Four fingers, a thumb and the wrist of a small disposable robot hand meet in its palm; this is the half on the gripping side. From the wrist's middle, with y up, z toward the back of the hand and z = 0 in the plane of the knuckle axes, where the back half (5.1 mm deep inside) closes, the knuckles are at (-27.3, 92), (-6, 93), (14.3, 82) and (34.2, 74.5), fanned by -4, 2, 7 and 12°. Each link has a pin 3.6 mm thick and 9.6 long, and a 3.4 mm tongue. Fifteen 1 mm lines arrive at a pitch of 2.5; at a knuckle the tendon lies 2.9 mm in front of the axis and a string 6.05 to each side. A rubber band pulls 3.8 N behind each knuckle. The thumb's spigot, 10.3 mm along x and 12.9 along y before it is turned by 50° anticlockwise, seen from the back of the hand, plugs in from the front at (-22.3, 53). The wrist cartridge bears at y = 0, with two ears up to y = 7.5 and between them a bridge, 35 mm wide, up to y = 6.3. A tendon pulls 48 N at most. Yearly need: 1,000, for damp indoor use.

Parting the palm in the plane of the knuckle axes leaves each bearing as an open half bore, so this half moulds in a straight pull and the fingers are simply laid in. PA6 gives greased pivots and takes the back half's snap hooks.

At each knuckle two lugs, about 3 mm thick, stand on either side of the tongue, with half bores of 3.8 mm for the pin. The tendon's pull gives 48 / (2 x 3 x 3.6) = 2.2 MPa there.

The lines do not all run straight to their knuckles, so 3.8 mm posts stand inside their bends. The posts end 0.1 mm short of the back half's floor, and a slack line cannot slip over them. The post nearest behind each knuckle has a 2.6 mm neck, on which the band lies above the lines.

The wall is 1.5 mm, too thin to hold the thumb, so a rim deepens its socket to 3 mm. Two L-shaped slots take the cartridge's ears.

The part in CadQuery (millimetres):

```python
"""Palm front."""

import math
import cadquery as cq

DRAFT, SLIGHT = 1, 0.6  # degrees, on walls and on ribs, lanes and pins
LEFT, RIGHT = -1, 1
BACK, FRONT = 1, -1  # the back of the hand and its palm side
LINE_D = 1
LANES = 15
LANE_PITCH = 2.5
WRIST_Z = 189
BAY_HALF = 19.4
BRIDGE_HALF, BRIDGE_L = 17.5, 6.3  # the lanes run on into the palm
EAR_X, EAR_NECK, EAR_HEAD, EAR_STEP, EAR_H, EAR_D, EAR_PLAY = BAY_HALF, 2.4, 4, 2.6, 7.5, 8.4, 0.04
TONGUE_R = 4.6
CHEEK_R = 4.8
FORK = 1.85
KNUCKLE_PIN_D = 3.6
PLAY = 0.2
CORD_ARM = 2.9
CORD_WAY = 1.3
STRING_FLOOR = 5.5
STRING_WAY = 1.2
STRING_AT = STRING_FLOOR + 0.55
LINK_WALL = 1.2
CATCH_HOOK = 10  # knuckle barbs and catches are undercut, so that a pull draws them shut
SNAP_CATCH = 2.4
SNAP_RIB = 1.2
PALM_EDGE, PALM_WALL = 3, 1.5
PALM_DEPTH = {BACK: 6.6, FRONT: 6}
PALM_OUTLINE = [(-26, -9, 4), (25.6, -9, 4), (25.6, 8, 5), (38.8, 19.5, 18), (40.8, 41, 80), (39, 58, 60), (39.8, 69, 4),
                (12, 78, 20), (1, 86, 6), (-27, 86, 5), (-35.6, 90, 4), (-32.4, 58, 60), (-37.3, 32.5, 36), (-26, 10, 20)]
PALM_PEGS, PALM_PEG_D, PALM_BOSS_D = [(-30.5, 33), (35, 40), (3.4, 62)], 2.4, 4
PALM_HOOKS, PALM_HOOK_W = [(-22.5, 16), (27.5, 18.5), (-27.5, 66), (20, 58)], 5
POST_D = 3.8
BAND_POST, BAND_NECK_D, BAND_SHOULDER = (-2.8, -13.5), 2.6, 2  # a return band is hooked on a necked post behind its knuckle
COLLAR_HALF, COLLAR_REAR, COLLAR_WAIST, COLLAR_WALL = 9.6, 9.5, 5.2, 1.5
COLLAR_DEPTH = 7
LUG_OUT, LUG_NOSE = 4.9, 3.6
COLLAR_HOOK_Y, COLLAR_HOOK_W = -3.45, 3.4  # a hook on each side of a knuckle keeps its split bore shut
THUMB_AT = (-39.5, 3, 256.5)
THUMB_SPLAY = 50
SPIGOT_AT = -22.5
SPIGOT_L = 13
SPIGOT_W = 10.4
SPIGOT_GRIP = 3
THUMB_POST = (-19.1, 42.8)  # on the palm; it leads the thumb's lines square on to the round lip in the thumb's spigot
DIGITS = {  # knuckle, lanes, turns
    "index": ((-27.3, 92, -4), (2, 5, 4), ([(-17.4, 72.5), (-31, 78)], [(-7.5, 72), (-26.6, 78)], [(-12.5, 72)])),
    "middle": ((-6, 93, 2), (6, 7, 8), ([(-3, 74.5)], [(-3, 74)], ())),
    "ring": ((14.3, 82, 7), (9, 11, 10), ((), [(14.2, 64.7)], [(9, 66)])),
    "little": ((34.2, 74.5, 12), (12, 13, 14), ((), (), ())),
}


def tan(angle):
    return math.tan(math.radians(angle))


def location(x, y, angle=0):
    return cq.Location(cq.Vector(x, y, 0), cq.Vector(0, 0, 1), angle)


def placed(part, place):
    return part.val().moved(place)


def prism(sketch, start, end):
    return cq.Workplane("XY", origin=(0, 0, start)).placeSketch(sketch).extrude(end - start)


def drafted(sketch, start, end, angle=DRAFT):
    """The sketch at height start, narrowing by the draft toward height end."""
    return cq.Workplane("XY", origin=(0, 0, start)).placeSketch(sketch).extrude(end - start, taper=angle)


def outline(*corners):
    """A polygon; a third number rounds that corner."""
    points = [corner[:2] for corner in corners]
    sketch = cq.Sketch().polygon([*points, points[0]])
    for corner in corners:
        if len(corner) > 2:
            nearest = cq.selectors.NearestToPointSelector((corner[0], corner[1], 0))
            sketch = sketch.vertices(nearest).fillet(corner[2]).reset()
    return sketch


def span(x0, x1, y0, y1):
    x0, x1 = sorted((x0, x1))
    return outline((x0, y0), (x1, y0), (x1, y1), (x0, y1))


def pin(d, at, start, end):
    """A round pin with a slight draft, from height start down to height end."""
    length = start - end
    return cq.Solid.makeCone(d / 2, d / 2 - length * tan(SLIGHT), length, cq.Vector(at[0], at[1], start), cq.Vector(0, 0, -1))


def socket(d, depth):
    """The hole for a peg, up from z = 0, with its lead-in."""
    profile = [(0, 0), (d / 2 + 0.15, 0), (d / 2, 0.3), (d / 2, depth), (0, depth)]
    return cq.Workplane("XZ").polyline(profile).close().revolve(360, (0, 0, 0), (0, 1, 0))


def snap_window(width, top, bottom):
    """Where the mould reaches through the wall to a barb or to its rib, which lies at -y; a pin in it frees the hook"""
    return drafted(span(-width / 2 - 0.3, width / 2 + 0.3, -SNAP_RIB - 0.2, 0.2), top, bottom, SLIGHT)


def collar_outline(half=COLLAR_HALF, waist=1.6):
    return outline((waist - half, -COLLAR_REAR), (half - waist, -COLLAR_REAR), (half, -COLLAR_WAIST), (half, CHEEK_R), (-half, CHEEK_R),
                   (-half, -COLLAR_WAIST))


def knuckle_pocket(play):
    half, rear = COLLAR_HALF - COLLAR_WALL, COLLAR_WALL - COLLAR_REAR
    corners = [(0.5 - half, rear), (half - 0.5, rear), (half, -COLLAR_WAIST), (half, CHEEK_R + 1), (-half, CHEEK_R + 1), (-half, -COLLAR_WAIST)]
    wire = cq.Wire.makePolygon([cq.Vector(x, y, 0) for x, y in corners], close=True)
    return cq.Sketch().face(wire.offset2D(play, "intersection")[0])


def knuckle_fork():
    """The palm side of a collar: open for the link, with two lugs and the ribs that the strings bend round, on the axis."""
    depth, rear = COLLAR_DEPTH, -COLLAR_REAR + 0.5
    nose = outline((rear, 0), (LUG_NOSE, 0), (LUG_NOSE - 0.1, TONGUE_R, LUG_NOSE - 0.1), (rear, TONGUE_R))
    profile = cq.Workplane("YZ").placeSketch(nose).extrude(COLLAR_HALF, both=True)
    fork = drafted(collar_outline(), 0, depth).cut(drafted(knuckle_pocket(0.08), depth, 0, SLIGHT))
    for side in (LEFT, RIGHT):
        lug = drafted(span(side * FORK, side * LUG_OUT, rear, CHEEK_R), 0, depth, SLIGHT).intersect(profile)
        rib = drafted(span(side * (LUG_OUT - 1), side * (COLLAR_HALF - 1), -1.4, -0.1), 0, TONGUE_R - 0.6, SLIGHT)
        fork = fork.union(lug).union(rib)
    return fork


def knuckle_hollow():
    """Half bore, cord and string ways."""
    floor, radius = CORD_ARM + CORD_WAY / 2, 2.5
    # the cord's way has a round floor
    round_floor = cq.Workplane("YZ").center(0.4 - COLLAR_REAR, floor + radius).circle(radius).extrude(CORD_WAY, both=True)
    hollow = drafted(span(-CORD_WAY / 2, CORD_WAY / 2, -COLLAR_REAR - 1, -7), 0, floor + 0.4, SLIGHT).cut(round_floor)
    hollow = hollow.union(cq.Workplane("YZ").circle((KNUCKLE_PIN_D + PLAY) / 2).extrude(LUG_OUT + 0.2, both=True))
    for side in (LEFT, RIGHT):
        hollow = hollow.union(prism(span(side * (LUG_OUT - 0.1), side * (STRING_AT + CORD_WAY / 2), -COLLAR_REAR - 3.5, 0), 0, STRING_WAY / 2))
    return hollow


def collar_window():
    """A notch in a side wall, through which the mould forms the catch. It is undercut"""
    half, reach, top = COLLAR_HOOK_W / 2 + 0.3, COLLAR_WALL + 0.3, COLLAR_DEPTH + 0.1
    level = SNAP_CATCH - 0.1
    catch = outline((-3, level - 2), (1, level - 2), (1, level + tan(CATCH_HOOK)), (-3, level - 3 * tan(CATCH_HOOK)))
    return drafted(span(-half, half, -reach, 0.2), top, level - 1, SLIGHT).cut(
        cq.Workplane("YZ").placeSketch(catch).extrude(COLLAR_HOOK_W, both=True))


def lane_x(lane):
    return (lane - (LANES - 1) / 2) * LANE_PITCH


def knuckle_on_palm(knuckle):
    x, y, fan = knuckle
    return location(x, y, -fan)


def spigot_on_palm():
    x, _, z = THUMB_AT
    return location(x, z - WRIST_Z, THUMB_SPLAY) * location(0, SPIGOT_AT)


def point_at(knuckle, x, y):
    return cq.Vector(*(knuckle * location(x, y)).toTuple()[0])


LINE_OFFSETS = [-STRING_AT, 0, STRING_AT]  # left string, tendon, right string at a knuckle
BEND_R = (POST_D + LINE_D) / 2 + 0.1
KNUCKLES = [knuckle_on_palm(knuckle) for knuckle, _, _ in DIGITS.values()]


def post_places():
    """A post stands inside each turn; a tendon shares that of a string where the two meet. The little finger's lines run straight, and its
    post is for the band alone."""
    places = [cq.Vector(*THUMB_POST, 0), point_at(KNUCKLES[-1], *BAND_POST)]
    for knuckle, (_, lanes, turns) in zip(KNUCKLES, DIGITS.values()):
        for line in (0, 2, 1):
            # a finger's line from the cartridge to its knuckle
            route = [cq.Vector(lane_x(lanes[line]), BRIDGE_L, 0), *[cq.Vector(x, y, 0) for x, y in turns[line]],
                     point_at(knuckle, LINE_OFFSETS[line], -COLLAR_REAR - 0.8)]
            for a, b, c in zip(route, route[1:], route[2:]):
                before, after = (b - a).normalized(), (c - b).normalized()
                post = b + (after - before).normalized() * (BEND_R / math.cos(before.getAngle(after) / 2))
                if all((post - other).Length > 1 for other in places):
                    places.append(post)
    return places


def band_place(knuckle, posts):
    """The index of the post that stands nearest behind a knuckle."""
    behind = point_at(knuckle, 0, BAND_POST[1])
    return min(range(len(posts)), key=lambda i: (posts[i] - behind).Length)


def palm_skin():
    skin = drafted(outline(*PALM_OUTLINE), 0, PALM_DEPTH[FRONT]).faces(">Z").edges().fillet(PALM_EDGE)
    skin = skin.intersect(drafted(span(-60, 60, 0, 120), 0, 9, SLIGHT))
    pocket, fork = prism(knuckle_pocket(0.4), 0, 9), knuckle_fork()
    for knuckle in KNUCKLES:
        skin = skin.cut(placed(pocket, knuckle))
    for knuckle in KNUCKLES:
        skin = skin.union(placed(fork, knuckle))
    return skin


def palm_inside(floor):
    """The room inside the palm's walls, which leaves the collars standing."""
    inside = drafted(outline(*PALM_OUTLINE).wires().offset(-PALM_WALL, mode="i").reset(), 0, floor)
    inside = inside.intersect(drafted(span(-60, 60, EAR_H - 1, 120), 0, floor))
    inside = inside.union(drafted(span(-EAR_X - 0.5, EAR_X + 0.5, -1, EAR_H + 1), 0, floor))
    grown = floor * tan(DRAFT)
    block = drafted(span(0.2 - COLLAR_HALF - grown, COLLAR_HALF + 3.6 + grown, -COLLAR_REAR - grown, 20 + grown), floor, 0)
    for knuckle in KNUCKLES:
        inside = inside.cut(placed(block, knuckle))
    return inside


def ear_room(side, play):
    """Room for the L-shaped head by which the cartridge hangs in the palm."""
    top = EAR_D / 2 + EAR_PLAY
    head = drafted(span(side * EAR_X, side * (EAR_X + EAR_HEAD + play), EAR_STEP - play, EAR_H + play), 0, top, SLIGHT)
    neck = drafted(span(side * EAR_X, side * (EAR_X + EAR_NECK + play), -1, EAR_H), 0, top, SLIGHT)
    return head.union(neck)


def palm_front():
    floor = PALM_DEPTH[FRONT] - PALM_WALL
    palm = palm_skin().cut(palm_inside(floor))
    for side in (LEFT, RIGHT):
        palm = palm.cut(ear_room(side, EAR_PLAY + 0.05))

    hollow, window = knuckle_hollow(), collar_window()
    for knuckle in KNUCKLES:
        palm = palm.cut(placed(hollow, knuckle))
    for knuckle in KNUCKLES:
        for side in (LEFT, RIGHT):
            palm = palm.cut(placed(window, knuckle * location(side * (COLLAR_HALF - COLLAR_WALL), COLLAR_HOOK_Y, side * 90)))

    for at in PALM_PEGS:
        palm = palm.union(pin(PALM_BOSS_D, at, floor, 0))
    for at in PALM_PEGS:
        palm = palm.cut(placed(socket(PALM_PEG_D, floor - 0.3), location(*at)))

    hook_places = [location(x, y, math.copysign(90, x)) for x, y in PALM_HOOKS]
    rib = drafted(span(-PALM_HOOK_W / 2 - 1.7, PALM_HOOK_W / 2 + 1.7, -SNAP_RIB, 0.03), floor, 0, SLIGHT)
    palm_window = snap_window(PALM_HOOK_W, PALM_DEPTH[FRONT] + 0.1, SNAP_CATCH - 0.05)
    for place in hook_places:
        palm = palm.union(placed(rib, place))
    for place in hook_places:
        palm = palm.cut(placed(palm_window, place))

    # The posts stand on the half that the lines are laid in, and reach the other half's floor, so that no slack line leaves them.
    top, posts = PALM_WALL + 0.1 - PALM_DEPTH[BACK], post_places()
    necked = [band_place(knuckle, posts) for knuckle in KNUCKLES]
    for i, post in enumerate(posts):
        at = (post.x, post.y)
        if i in necked:  # the band lies on its shoulder, above the lines
            palm = palm.union(pin(POST_D, at, floor, -BAND_SHOULDER)).union(pin(BAND_NECK_D, at, -BAND_SHOULDER, top))
        else:
            palm = palm.union(pin(POST_D, at, floor, top))

    palm = palm.cut(prism(span(-BRIDGE_HALF - 0.3, BRIDGE_HALF + 0.3, -1, BRIDGE_L + 0.3), 0, PALM_DEPTH[FRONT]))

    w, l = SPIGOT_W / 2, SPIGOT_L / 2
    frame = prism(span(-w - LINK_WALL, w + LINK_WALL, -l - LINK_WALL, l + LINK_WALL), PALM_DEPTH[FRONT] - SPIGOT_GRIP, floor + 0.1)
    palm = palm.union(placed(frame, spigot_on_palm()))
    return palm.cut(placed(prism(span(-w, w, -l, l), 0, 9), spigot_on_palm()))


result = palm_front().mirror("XY")
```
